- The last wheel of a toy gearbox. It turns a cross axle that the child pushes in from outside.
- Datum: its inner end on the axis, X outward.
- Inner support: a fixed 2 mm steel pin that reaches X 3.0.
- Inward neighbour: a faster pinion on the same pin, 13 teeth, 7.7 mm across, its end at X −0.2. It stops this wheel when an axle is pushed in.
- Driver: 13 teeth, module 0.5, 20°, +0.2 shift, at 11.5 mm centres, X −0.4 to 2.6. The reduction here is 33:13.
- Case bearing: a plain bore from X 3.45 to the case's outer face at X 11.2, narrowing outward from 7.75 to 7.6 mm.
- Axle: 4.75 mm across, ribs 1.8 mm, inner end at X 3.5. It must grip, yet pull out by hand.
- Torque: 0.047 N m in use, 0.088 N m at the current limit, at up to 200 rpm.
- Two a product, 120,000 a year; greased inside, dusty outside.

Wheel, journal and axle socket are one acetal moulding, so the 0.088 N m never crosses a pressed joint. The wheel has 33 teeth with −0.2 shift to suit the driver, and a 2.7 mm face. The tooth force at the limit is 88 / 8.25 = 11 N.

It runs on two supports: 3 mm of the steel pin in a 2.12 mm bore, and the case bore round its journal. The journal tapers from about 7.55 to 7.4 mm, following the case's draft, so the clearance stays near 0.2 mm. A 9.6 mm shoulder faces the case with 0.2 mm to spare and takes the pull when an axle is drawn out.

The socket's floor is at X 3.4, 0.1 mm behind the axle, and crush ribs there grip it. At the rib tips 1.2 to 1.4 mm of wall remains, and 0.6 mm at the very mouth, where the end is chamfered. The piece ends at X 11.0, 0.2 mm inside the case's face, so nothing outside rubs on it.

The part in CadQuery (millimetres):

```python
"""Output gear. The last wheel of the reducer runs on the centre pin and in the case; its journal has the socket for a standard cross axle.

The part is built along Z, which is the brief's X, from the same origin."""

import math
import cadquery as cq

M = 8  # hole pitch, one module
WIDE = 7.4  # the journal's diameter at its outer end
DRAFT = 0.6
SLOPE = math.tan(math.radians(DRAFT))
AXLE = 4.75
AXLE_RIB = 1.8
AXLE_PLAY, AXLE_GRIP = 0.15, 0.09  # a cross bore clears the axle's flanks, and its crush ribs grip them
CRUSH_R = 0.35
CRUSH_AT = 1.55
CRUSH_BLIND = 2.4
GATE_SINK = 0.55  # a gate beside a running or seating face lies this far below it
PRESSURE_ANGLE = 20
BACKLASH = 0.12  # off each tooth, in modules
LEAD, LEAD_SMALL = 0.6, 0.3  # lead-in chamfers
FINE = 0.5  # module of the reducer
FINE_LARGE = 33
FINE_SHIFT = 0.2
STAGES = 4
FINE_HUB = 0.4
FINE_STEP = 2.8
FINE_FIRST = 8.3
FINE_BORE = 2.12
FINE_WEB = (5, 12.5)  # the recess in a wheel's web: inner and outer diameter
OUTPUT_AT = FINE_FIRST + (STAGES - 1) * FINE_STEP
OUTPUT_HUB, OUTPUT_FACE, OUTPUT_END, OUTPUT_SOCKET_FLOOR, OUTPUT_SHOULDER = 0.15, 2.7, 27.7, 20.1, 9.6
GEAR_PIN_BOSS = 4.4


def cross(play=0):
    """The section of the standard cross axle, or of a bore that takes it."""
    return (
        cq.Sketch()
        .rect(M, AXLE_RIB + play)
        .rect(AXLE_RIB + play, M)
        .circle(AXLE / 2 + play / 6, mode="i")
        .clean()
    )


def cross_socket(deep, ribs=CRUSH_BLIND):
    """A drafted cross bore along +Z from its floor, where eight short crush ribs grip the axle."""
    beside = AXLE_RIB - AXLE_GRIP + 2 * CRUSH_R
    socket = cq.Workplane("XY").placeSketch(cross(AXLE_PLAY)).extrude(deep, taper=-DRAFT)
    for across, along in ((2 * CRUSH_AT, beside), (beside, 2 * CRUSH_AT)):
        socket = socket.cut(cq.Workplane("XY").rarray(across, along, 2, 2).circle(CRUSH_R).extrude(ribs))
    return socket


def lead_in(d, size):
    """The chamfer at the mouth of a bore that runs along +Z from z = 0."""
    return cq.Workplane(obj=cq.Solid.makeCone(d / 2 + size, d / 2 - 0.1, size + 0.1))


def polar(radius, angle):
    return radius * math.cos(math.radians(angle)), radius * math.sin(math.radians(angle))


def teeth(count, module=1, shift=0):
    """The outline of an involute gear with a tooth on +X."""
    pitch = count * module / 2
    base = pitch * math.cos(math.radians(PRESSURE_ANGLE))
    tip, root = pitch + (1 + shift) * module, pitch - (1.25 - shift) * module

    def involute(radius):
        roll = math.acos(min(base / radius, 1))
        return math.degrees(math.tan(roll) - roll)

    thickness = module * (math.pi / 2 + 2 * shift * math.tan(math.radians(PRESSURE_ANGLE)) - BACKLASH)
    foot = math.degrees(thickness / 2 / pitch) + involute(pitch)
    start = max(base, root + 0.1 * module)
    flank = [(r, foot - involute(r)) for r in (start, (3 * start + 2 * tip) / 5, tip)]
    outline = cq.Workplane("XY").moveTo(*polar(root, -foot))
    for k in range(count):
        turn = 360 * k / count
        before, after = ([polar(r, turn + way * a) for r, a in flank] for way in (-1, 1))
        if k > 0:
            outline = outline.lineTo(*polar(root, turn - foot))
        outline = (
            outline.lineTo(*before[0])
            .threePointArc(before[1], before[2])
            .lineTo(*after[2])
            .threePointArc(after[1], after[0])
            .lineTo(*polar(root, turn + foot))
        )
    return outline.close()


def web_recess(face):
    """The ring that is sunk in the web of a reducer wheel, whose face lies at that height; the gate is on its floor."""
    inner, outer = FINE_WEB[0] / 2, FINE_WEB[1] / 2
    draft = GATE_SINK * math.tan(math.radians(15))
    return (
        cq.Workplane("XZ")
        .polyline([(inner, face), (outer, face), (outer - draft, face + GATE_SINK), (inner + draft, face + GATE_SINK)])
        .close()
        .revolve(360, (0, 0, 0), (0, 1, 0))
    )


long, wheel_top, journal = OUTPUT_END - OUTPUT_AT, OUTPUT_HUB + OUTPUT_FACE, WIDE / 2
wheel = teeth(FINE_LARGE, FINE, -FINE_SHIFT).extrude(OUTPUT_FACE).translate((0, 0, OUTPUT_HUB))
shaft = (
    cq.Workplane("XZ")
    .polyline([(0, 0), (GEAR_PIN_BOSS / 2, 0), (GEAR_PIN_BOSS / 2, OUTPUT_HUB), (OUTPUT_SHOULDER / 2, wheel_top),
               (OUTPUT_SHOULDER / 2, wheel_top + FINE_HUB), (journal + long * SLOPE / 1.4, wheel_top + FINE_HUB),
               (journal, long - LEAD), (journal - LEAD, long), (0, long)])
    .close()
    .revolve(360, (0, 0, 0), (0, 1, 0))
)
bore = cq.Workplane("XY").circle(FINE_BORE / 2).extrude(OUTPUT_SOCKET_FLOOR - OUTPUT_AT)

result = (
    wheel.union(shaft)
    .cut(web_recess(OUTPUT_HUB))
    .cut(cross_socket(M).translate((0, 0, OUTPUT_SOCKET_FLOOR - OUTPUT_AT)))
    .cut(bore)
    .cut(lead_in(FINE_BORE, LEAD_SMALL))
)
```
